- Magnet body of a spring-applied brake in a servo motor: its coil pulls an armature back to free the shaft.
- Datum: the face toward the armature, z = 0, shaft axis; z runs away from the armature.
- Armature: steel, 34.6 mm across, 9 mm bore; gap 0.1 mm new, 0.2 mm worn.
- Coil: 16.6 mm inside, 26.2 mm outside, 8.6 mm long, potted in. Its socket, 6.1 mm wide, faces outward at 270° and extends to z = 7.5.
- Six springs, 2.9 mm across, must be 10.1 mm long at the new gap, on radius 15.25, 35° either side of each screw.
- Three M2 screws on radius 15.25 at 90, 210 and 330° pass through to the housing.
- Housing: 35 mm seat, its floor at z = 11.8. A dust washer, 18 x 0.3 mm, is trapped there.
- Shaft 7.8 mm, turning.
- The springs press with up to 71 N; the coil must overcome them at 140 °C.
- 5,000 a year.

The pull depends on an unbroken path of soft steel round the coil. Free-cutting 11SMnPb30 is soft enough and turns quickly. The coil groove and pockets are milled, the pole face is ground flat for the 0.1 mm gap, and the part is zinc plated.

The groove runs from radius 8.2 to 13.2 mm and is 8.8 mm deep, which holds the coil with 0.1 mm of resin at each side. The back wall is 2.7 mm thick behind the inner pole. There the flux has 2π x 8.2 x 2.7 = 139 mm² to turn through, close to the pole's own 148 mm². A deeper groove would choke it.

Spring pockets are 3.1 mm wide and 10 mm deep, so the gap makes up the 10.1 mm. They leave only 0.5 mm of wall to the groove. A 6.2 mm slot, 7.5 mm deep, lets the socket out through the side. The 9 mm bore clears the shaft by 0.6 mm, and a 0.3 mm recess in the rear face takes the dust washer.

CAD program (OpenSCAD, mm):

```openscad
// Brake yoke.

$fn = 96;

LEAD_IN = 0.3;
SPIGOT_PLAY = 0.02;  // H7/h7
FRAME = 40;
YOKE_L = 11.8;
YOKE_D = 35;
YOKE_BORE = 9;
YOKE_GROOVE = [8.2, 13.2];
YOKE_GROOVE_DEPTH = 8.8;
BRAKE_R = 15.25;
BRAKE_SCREW_ANGLES = [90, 210, 330];
M2_HOLE = 2.2;
SPRING_ANGLES = [for (angle = BRAKE_SCREW_ANGLES, side = [-35, 35]) angle + side];
SPRING_POCKET_D = 3.1;
SPRING_POCKET_DEPTH = 10;
YOKE_SLOT_W = 6.2;  // it holds the coil's socket, which faces outward at 270 degrees (-Y)
YOKE_SLOT_DEPTH = 7.5;
GUARD_T = 0.3;
GUARD_RECESS_D = 18.2;
eps = 0.01;

outside = YOKE_D / 2 - SPIGOT_PLAY;

module ring_of(radius, angles) {
    for (angle = angles)
        rotate([0, 0, angle])
            translate([radius, 0, 0])
                children();
}

// A round-ended notch from that radius out through the rim on -X.
module open_notch(inner, width) {
    hull()
        for (x = [inner + width / 2, inner + FRAME / 2 - width / 2])
            translate([-x, 0])
                circle(d = width);
}

difference() {
    rotate_extrude()
        polygon([
            [YOKE_BORE / 2, 0],
            [YOKE_GROOVE[0], 0],
            [YOKE_GROOVE[0], YOKE_GROOVE_DEPTH],
            [YOKE_GROOVE[1], YOKE_GROOVE_DEPTH],
            [YOKE_GROOVE[1], 0],
            [outside, 0],
            [outside, YOKE_L - LEAD_IN],
            [outside - LEAD_IN, YOKE_L],
            [GUARD_RECESS_D / 2, YOKE_L],
            [GUARD_RECESS_D / 2, YOKE_L - GUARD_T],
            [YOKE_BORE / 2, YOKE_L - GUARD_T]
        ]);

    ring_of(BRAKE_R, BRAKE_SCREW_ANGLES)
        translate([0, 0, -eps])
            cylinder(d = M2_HOLE, h = YOKE_L + 2 * eps);

    ring_of(BRAKE_R, SPRING_ANGLES)
        translate([0, 0, -eps])
            cylinder(d = SPRING_POCKET_D, h = SPRING_POCKET_DEPTH + eps);

    translate([0, 0, -eps])
        linear_extrude(height = YOKE_SLOT_DEPTH + eps)
            rotate(90)
                open_notch(YOKE_GROOVE[0] + 1, YOKE_SLOT_W);
}
```
